Small servo motors drive a welding robot's wrist by toothed belts, and each needs a plate that holds it and lets a fitter tension its belt. The motor has a 60 mm square flange, a 50 mm pilot, and clearance holes for four M4 screws on a 70 circle, on the diagonals. It hangs through a window in the robot's body, 70 mm wide across the belt's run at most. From the motor's axis in mid position, the body's M4 threads lie at ±20 along the belt and ±41 across it. The motor must shift 2.5 mm either way along the belt, whose pull reaches about 320 N. Three to a robot: 300 a year.

The plate bridges the window and slides on the robot's body. I cut it by laser from 5 mm S355 and zinc it. The thickness comes from the motor's screws: M4 gets seven turns in the plate, so no nuts are needed behind it.

It is 64 × 96, just wider than the motor and long enough to rest on both sides of the window. Four slots, 10 × 4.5 and lying along the belt, give 3 mm either way. Tightened, four M4 screws at about 3.9 kN with friction of 0.15 hold 2.3 kN, seven times the belt's pull. The middle hole is 50.4, so the motor's pilot drops in without binding.

The part in build123d (millimetres):

```python
"""Motor plate."""

import math
from collections import namedtuple
from build123d import *

X, Y, Z = Vector(1, 0, 0), Vector(0, 1, 0), Vector(0, 0, 1)
UNDER = (Align.CENTER, Align.CENTER, Align.MAX)
PITCH = {3: 0.5, 4: 0.7, 5: 0.8, 6: 1, 8: 1.25, 10: 1.5, 12: 1.75, 16: 2, 20: 2.5}  # ISO 261 coarse
CLEAR = {3: 3.4, 4: 4.5, 5: 5.5, 6: 6.6, 8: 9, 10: 11, 12: 13.5, 16: 17.5}  # ISO 273 medium
Bolts = namedtuple("Bolts", "pcd count m start", defaults=[0])


def ring(bolts, centre=(0, 0, 0), axis=Z):
    """The places of a bolt circle about an axis."""
    u, v = (X, Y) if axis.Z else (Z, X) if axis.Y else (Y, Z)
    turns = [math.radians(bolts.start + 360 * k / bolts.count) for k in range(bolts.count)]
    return [Vector(centre) + (u * math.cos(a) + v * math.sin(a)) * (bolts.pcd / 2) for a in turns]


def grid(xs, ys, zs):
    """Every place that these coordinates give; each is a number or a list."""
    xs, ys, zs = ([v] if isinstance(v, (int, float)) else v for v in (xs, ys, zs))
    return [Vector(x, y, z) for x in xs for y in ys for z in zs]


def pair(half, middle=0):
    return [middle - half, middle + half]


Servo = namedtuple("Servo", "frame pilot bolts flange shaft out key stator brake encoder watts torque grams")
SERVO_200 = Servo(60, 50, Bolts(70, 4, 4, 45), 7, 14, 30, 5, 55, 30, 20, 200, 0.64, 1300)
MOTOR_PLATE, MOTOR_PLATE_SCREWS = (64, 96, 5), grid(pair(20), pair(41), 0)
Cut = namedtuple("Cut", "kind spots up d depth more")
CUTS = []


def sites(spots, up):
    return Locations(*[Plane(Vector(p), z_dir=up).location for p in spots])


def listed(kind, spots, up, d, depth, **more):
    CUTS.append(Cut(kind, [Vector(p) for p in spots], up, d, depth, more))


def hole(spots, up, d, depth):
    with sites(spots, up):
        Cylinder(d / 2, depth, align=UNDER, mode=Mode.SUBTRACT)


def drill(spots, up, d, depth, kind="drill"):
    """A plain hole; kind: drill, ream, or pierce (by laser, in the flat)."""
    listed(kind, spots, up, d, depth)
    hole(spots, up, d, depth)


def tap(spots, up, m, depth, through=False, **fine):
    """A thread at its major diameter; a blind one is drilled three pitches deeper."""
    listed("tap", spots, up, m, depth, through=through, **fine)
    hole(spots, up, m, depth)
    if not through:
        hole(spots, up, m - PITCH[m], depth + 3 * PITCH[m])


with BuildPart() as plate:
    with BuildSketch():
        RectangleRounded(*MOTOR_PLATE[:2], 6)
        with Locations(*MOTOR_PLATE_SCREWS):
            SlotOverall(10, CLEAR[4], mode=Mode.SUBTRACT)  # they tension the belt
    extrude(amount=MOTOR_PLATE[2])
    drill([(0, 0, 0)], -Z, SERVO_200.pilot + 0.4, MOTOR_PLATE[2], "pierce")
    tap(ring(SERVO_200.bolts), -Z, 4, MOTOR_PLATE[2], True)

result = plate.part
```
